This part holds a worm and its wheel at the right distance in a slow medical drive, 300 a year.

Datum: the output shaft's axis, z along it toward the crank, y up. The worm runs along x at y −34.5, z −68, in two 6001 bearings (28 x 8) whose outer faces lie near x ±28; plates with M4 screws 18 mm either side of its axis close them. The wheel is 49 mm across. The shaft's rear 6002 bearing (32 x 9) starts at z −80 and goes back. A bearing neck with a 50 mm spigot, 3 mm long, and four M4 screws on a 60 mm circle mounts at z −46.

The case stands on a chassis at y −62, with M5 screws from below at x ±18, z −53 and −88, and two 4 mm dowels between them. A clutch nut at z −54 to −45 must be held from above for resetting; an M5 screw closes that opening afterwards. Behind the case, a 4 mm pin on the shaft's cam, at radius 17, must stop dead at 78.5° either side of straight down. Two small limit switches, centred at radius 32 and 30° either side of straight up, each with two M2 screws 9.5 mm apart, square to that radius, and two M3 spacers at x ±23, y −15 also mount there. A cable clip sits on the side at x −28, with an M3 screw at y 10, z −90.5. Worst torque is 4.5 N m at the wheel.

The mesh depends on the 34.5 mm between two crossed axes, so the worm's bearing bores, the shaft's rear seat and the neck's seat belong in one piece. I mill it from a 6061 block, 56 x 100 x 50 mm. At 300 a year a casting would still need all the same machining.

The load is small: 4.5 N m at the wheel's 22.5 mm pitch radius is 200 N of worm thrust, which the screwed plates take. The wheel room is 50 mm across and leaves 3 mm side walls. The worm's 28 mm bore runs straight through, so both its seats are in line and the worm can enter from the side.

The rear bearing seat is 0.2 mm deeper than the bearing, which gives the shaft its end float. A curved groove in the back face, 5 mm wide and 4 mm deep, takes the stop pin; its ends are the hard stops. A port in the top, at z −52, lets a pin hold the clutch nut; it is tapped M5 for the screw that closes it.

The part in CadQuery (millimetres):

```python
"""Gear case."""

import math
import cadquery as cq

PITCH = {2: 0.4, 3: 0.5, 4: 0.7, 5: 0.8, 6: 1, 8: 1.25}  # ISO 261, coarse
LEAD_IN = 0.4
DOWEL_TIGHT = 3.98
BEARING_6002, BEARING_6001 = (15, 32, 9, 20.4), (12, 28, 8, 17.1)  # bore, outside, width, inner ring
BEARING_FLOAT = 0.2
THICK = 3
AXIS_Z = 218
CHASSIS_Z = 153
CHASSIS_TOP = CHASSIS_Z + THICK
P_CLIP_TAB = 4.5
HARNESS_D = 8
RISER_AT = (82, 228)  # in the whole machine's axes, z up and y away from the crank: y, z on the gear case
WORM_MODULE = 1.5
WHEEL_TEETH = 30
WORM_PD = 24
WORM_DROP = (WORM_MODULE * WHEEL_TEETH + WORM_PD) / 2
WORM_Y = 68
PORT_Z = -52
CASE_W, CASE_FRONT, CASE_BACK, CASE_TOP, CASE_R = 56, -46, -96, 38, 12
CASE_FOOT = CHASSIS_TOP - AXIS_Z
WHEEL_ROOM_D, WHEEL_ROOM_Z, RELIEF_D = 50, -80, 24
CASE_SCREWS = [(x, z) for x in (-18, 18) for z in (-53, -88)]
CASE_DOWELS, DOWEL_DEPTH = [(0, -53), (0, -88)], 8
CASE_TAPS = {"neck": 8, "retainer": 9, "foot": 10.5, "switch": 6.5, "spacer": 7, "clip": 6}  # depths
RETAINER_SCREWS = 18
FLANGE_PCD = 60
STOP_PIN_R = 17
GROOVE_W = 5
GROOVE_DEPTH = 4
OVERRUN = 3.5
SWITCH_ANGLES = (60, 120)
SWITCH_R = 32
SWITCH_HOLES = 9.5
SPACERS = [(-23, -15), (23, -15)]
CRANK_RANGE = (-25, 125)


def polar(r, degrees):
    return r * math.cos(math.radians(degrees)), r * math.sin(math.radians(degrees))


def circle_of(diameter, count, start=0):
    return [polar(diameter / 2, start + 360 * k / count) for k in range(count)]


def tapped(body, face, points, d, depth):
    """Blind threads; their drill goes three pitches deeper."""
    return (
        body.copyWorkplane(face)
        .pushPoints(points)
        .hole(d, depth)
        .pushPoints(points)
        .hole(d - PITCH[d], depth + 3 * PITCH[d])
    )


def seat(body, face, d, depth):
    """A fitting bore with its lead-in."""
    at, way = face.plane.origin, face.plane.zDir * -1
    bore = cq.Solid.makeCylinder(d / 2, depth, at, way)
    lead_in = cq.Solid.makeCone(d / 2 + LEAD_IN, d / 2, LEAD_IN, at, way)
    return body.cut(cq.Workplane(obj=bore)).cut(cq.Workplane(obj=lead_in))


FLANGE_HOLES = circle_of(FLANGE_PCD, 4, 45)
SWITCH_SCREWS = []
for a in SWITCH_ANGLES:
    (x, y), (dx, dy) = polar(SWITCH_R, a), polar(SWITCH_HOLES / 2, a + 90)
    SWITCH_SCREWS += [(x + side * dx, y + side * dy) for side in (-1, 1)]
RISER_HOLE = (-CASE_W / 2, RISER_AT[1] - AXIS_Z, -(RISER_AT[0] + HARNESS_D / 2 + P_CLIP_TAB))
HALF_RANGE = (CRANK_RANGE[1] - CRANK_RANGE[0]) / 2


def stop_groove():
    """Its ends are the hard stops, beyond the limit switches."""
    half = HALF_RANGE + OVERRUN - math.degrees((GROOVE_W - DOWEL_TIGHT) / 2 / STOP_PIN_R)
    outer, inner = STOP_PIN_R + GROOVE_W / 2, STOP_PIN_R - GROOVE_W / 2
    return (
        cq.Workplane("XY", origin=(0, 0, CASE_BACK))
        .moveTo(*polar(outer, 270 - half))
        .threePointArc(polar(outer, 270), polar(outer, 270 + half))
        .tangentArcPoint(polar(inner, 270 + half), relative=False)
        .threePointArc(polar(inner, 270), polar(inner, 270 - half))
        .tangentArcPoint(polar(outer, 270 - half), relative=False)
        .close()
        .extrude(GROOVE_DEPTH)
    )


front = cq.Workplane("XY", origin=(0, 0, CASE_FRONT))
back = cq.Workplane(cq.Plane((0, 0, CASE_BACK), (1, 0, 0), (0, 0, -1)))  # its y points down
foot = cq.Workplane("XZ", origin=(0, CASE_FOOT, 0))
worm_ends = [
    cq.Workplane(cq.Plane((end * CASE_W / 2, -WORM_DROP, -WORM_Y), (0, 1, 0), (end, 0, 0)))
    for end in (-1, 1)
]
riser = cq.Workplane(cq.Plane(RISER_HOLE, (0, 1, 0), (-1, 0, 0)))
port = cq.Workplane("ZX", origin=(0, CASE_TOP, PORT_Z))  # tapped M5; a pin in it holds the clutch nut, which is then set by turning the crank

part = (
    cq.Workplane("XY", origin=(0, (CASE_TOP + CASE_FOOT) / 2, CASE_BACK))
    .rect(CASE_W, CASE_TOP - CASE_FOOT)
    .extrude(CASE_FRONT - CASE_BACK)
    .edges("|Z and >Y")
    .fillet(CASE_R)
)

part = seat(part, front, WHEEL_ROOM_D, CASE_FRONT - WHEEL_ROOM_Z)
part = part.copyWorkplane(front).pushPoints([(0, 0)]).hole(RELIEF_D)
part = tapped(part, front, FLANGE_HOLES, 4, CASE_TAPS["neck"])
part = seat(part, cq.Workplane("XY", origin=(0, 0, WHEEL_ROOM_Z)), BEARING_6002[1], BEARING_6002[2] + BEARING_FLOAT)

for worm_end in worm_ends:
    part = seat(part, worm_end, BEARING_6001[1], CASE_W)
for worm_end in worm_ends:
    part = tapped(part, worm_end, [(0, -RETAINER_SCREWS), (0, RETAINER_SCREWS)], 4, CASE_TAPS["retainer"])

part = tapped(part, riser, [(0, 0)], 3, CASE_TAPS["clip"])
part = part.copyWorkplane(port).pushPoints([(0, 0)]).hole(5, CASE_TOP)

part = tapped(part, foot, CASE_SCREWS, 5, CASE_TAPS["foot"])
part = part.copyWorkplane(foot).pushPoints(CASE_DOWELS).hole(DOWEL_TIGHT, DOWEL_DEPTH)

part = part.cut(stop_groove())
part = tapped(part, back, [(x, -y) for x, y in SWITCH_SCREWS], 2, CASE_TAPS["switch"])
part = tapped(part, back, [(x, -y) for x, y in SPACERS], 3, CASE_TAPS["spacer"])

result = part
```
